The hub of a drone's propeller has an open socket on top. A small cap should close it and give the rotor a smooth, metallic-looking centre that won't scratch a pupil's hand.

- Hub: flat top face, 4.6 mm across, with a central socket 2.5 mm in diameter and 1.3 mm deep.
- The cap is fixed for good and turns with the hub at up to 25,100 rpm, so it must be round and light: under 0.1 g.
- It may rise no more than 2.5 mm above the hub.
- The propeller is thrown away with its cap when it breaks.
- 12,000 a year; dry indoor use.

At this speed the piece has to run true, and turning dome and stem in one chucking puts them on one axis. Aluminium 6061-T6 gives the metallic look, anodised, at about 26 mm³ x 2.7 mg/mm³ = 0.07 g.

The head is 4.5 mm across, just inside the hub's 4.6 mm face, so no metal edge overhangs. A short land of 0.3 mm leads into an edge radius of 1.2 mm and a crown of 4.5 mm radius. The curves meet smoothly, without a ridge, and the head stands 1.7 mm high.

The stem is 2.4 mm in diameter and 1.2 long. In its socket that leaves 0.05 mm a side and 0.1 mm at the end for glue, so the head seats on the hub's face and not on the glue. A small chamfer helps the stem in.

CAD program (FreeCAD, mm):

```python
"""Propeller cap."""

import math
import FreeCAD as App
import Part
from FreeCAD import Vector

CAP_D, CAP_LAND, CAP_CROWN_R, CAP_EDGE_R = 4.5, 0.3, 4.5, 1.2
CAP_BLEND = math.asin((CAP_D / 2 - CAP_EDGE_R) / (CAP_CROWN_R - CAP_EDGE_R))  # where the crown runs into the edge's radius
CAP_DOME = CAP_CROWN_R - (CAP_CROWN_R - CAP_EDGE_R) * math.cos(CAP_BLEND)
CAP_STEM_D, CAP_STEM_L = 2.4, 1.2

top = Vector(0, 0, CAP_LAND + CAP_DOME)
rim = Vector(CAP_D / 2, 0, CAP_LAND)
outline = Part.makePolygon([
    top,
    Vector(0, 0, -CAP_STEM_L),
    Vector(CAP_STEM_D / 2 - 0.2, 0, -CAP_STEM_L),
    Vector(CAP_STEM_D / 2, 0, 0.2 - CAP_STEM_L),
    Vector(CAP_STEM_D / 2, 0, 0),
    Vector(CAP_D / 2, 0, 0),
    rim,
])
blend = Vector(CAP_CROWN_R * math.sin(CAP_BLEND), 0, CAP_LAND + CAP_EDGE_R * math.cos(CAP_BLEND))

# points halfway along the two arcs
crown_mid = top + Vector(math.sin(CAP_BLEND / 2), 0, math.cos(CAP_BLEND / 2) - 1) * CAP_CROWN_R
edge_angle = (CAP_BLEND + math.pi / 2) / 2
edge_mid = rim + Vector(math.sin(edge_angle) - 1, 0, math.cos(edge_angle)) * CAP_EDGE_R

edge = Part.Arc(rim, edge_mid, blend).toShape()
crown = Part.Arc(blend, crown_mid, top).toShape()
profile = Part.Face(Part.Wire(outline.Edges + [edge, crown]))
cap = profile.revolve(Vector(0, 0, 0), Vector(0, 0, 1), 360)

result = cap
Part.show(result)
```
